The left front corner of a laboratory instrument, beside the door, shows bare chassis. Cover it from the front and round to the left side.

Zero is the door's middle for x, its face for y (rearward) and the bench for z, all in mm.

- Front plate: face y 19, with 3.4 mm holes at x -219, z 50, 160 and 265, screwed from behind.
- Its folded side lip: outer face x -239, y 19 to 41, z 26 to 290. Screw heads on it reach x -241.2 at y 31, z 60 and 275.
- Side frame behind the lip: outer face x -237.
- Base plate, below the front plate: front edge y 19.5, left edge x -236.5, z 16 to 22.
- Left cover: starts at y 143, outer face x -246, to be continued.
- Free room: x -246 to -189, y 0 to 143, z 16 to 301.

There is no steady load, only knocks and wiping with 70% ethanol. 600 a year justify a simple mould, but no sliding cores.

One moulding can cover both faces of the corner if its mould opens straight forward. It is painted ABS with 2.5 mm walls and 0.6 degrees of draft.

The front is a tray, 51 x 276 mm and 19 mm deep, whose rim meets the front plate; its bottom edge lies below that plate and stops 0.5 mm in front of the base plate. Three bosses inside it end at the plate. They are cored to 2.4 mm for tapping screws from behind, so the face stays plain.

Only the left wall runs on, to y 137. It hides the chassis side and leaves a 6 mm groove to the left cover. It passes the screw heads on the lip with about 1 mm to spare.

At the top and bottom of this long wall the edges turn inward. These returns are about 5 mm deep at the front plate and run out to nothing at the rear. Their 3 degree lean lets cavity and core close on each other without scraping. The upper return passes just above the end of the lip.

The part in build123d (millimetres):

```python
"""Pillar."""

from math import radians, tan
from build123d import *

PY = (0, 1, 0)
CUT = Mode.SUBTRACT
DOWN = (Align.CENTER, Align.CENTER, Align.MAX)
WIDTH = 435
HEIGHT = 445
RIGHT = 189
LEFT = RIGHT - WIDTH
BAND = LEFT + 54                        # right edge of the pillar
FLOOR = 16
WAIST = 295
HOOD = 137                              # depth of the front mouldings
WALL, DRAFT, CORNER = 2.5, 0.6, 3.5
SHUT_OFF = 3
BOSS, PILOT = 6, 2.4                    # for 2.9 tapping screws
FACE = 19


def spots(points, way):
    """Places whose z axis points along way, as a screw's does toward its head."""
    return [Plane(point, z_dir=way).location for point in points]


PILLAR_BOSSES, CAP_BOSSES = (spots([((LEFT + BAND) / 2, FACE, z) for z in zs], PY) for zs in ((50, 160, 265), (325, 415)))


def tapered(outline, plane, amount, angle, mode=Mode.ADD, blend=0):
    """Extrudes an outline from a plane, narrowing by a draft angle; blend rounds its far edges."""
    with BuildPart(mode=Mode.PRIVATE) as body:
        extrude(outline, amount, taper=angle)
        if blend:
            fillet(body.edges().group_by(Axis.Z)[-1], blend)
    add(plane * body.part, mode=mode)


def drafted(x0, x1, z0, z1, front, corner=CORNER, mode=Mode.ADD, blend=0, angle=DRAFT):
    """A block from the mouldings' rear edge forward to y = front."""
    with BuildSketch() as outline:
        with Locations(((x0 + x1) / 2, (z0 + z1) / 2)):
            RectangleRounded(x1 - x0, z1 - z0, corner)
    tapered(outline.sketch, Plane.XZ.offset(-HOOD), HOOD - front, angle, mode, blend)


def chassis_room(mode):
    """What the front mouldings leave free behind the front plate."""
    drafted(LEFT + WALL, RIGHT - WALL, 0, HEIGHT - WALL, FACE, 1, mode, angle=SHUT_OFF)


def bosses(places, height):
    with Locations(*places):
        Cone(BOSS / 2 + height * tan(radians(DRAFT)), BOSS / 2, height, align=DOWN)
        Cone(PILOT / 2 - height * tan(radians(DRAFT)), PILOT / 2, height, align=DOWN, mode=CUT)


def hood(x0, x1, z0, z1, screws):
    """A front moulding: a shell whose hidden walls run out behind the front plate as tapering returns."""
    drafted(x0, x1, z0, z1, 0)
    chamfer(faces().sort_by(Axis.Y)[0].edges(), 1.2)
    drafted(x0 + WALL, x1 - WALL, z0 + WALL, z1 - WALL, WALL, 2.6, CUT, 1)
    chassis_room(CUT)
    bosses(screws, FACE - WALL)


PILLAR_BOX = (LEFT, BAND, FLOOR, WAIST)

with BuildPart() as pillar:
    hood(*PILLAR_BOX, PILLAR_BOSSES)

result = pillar.part
```
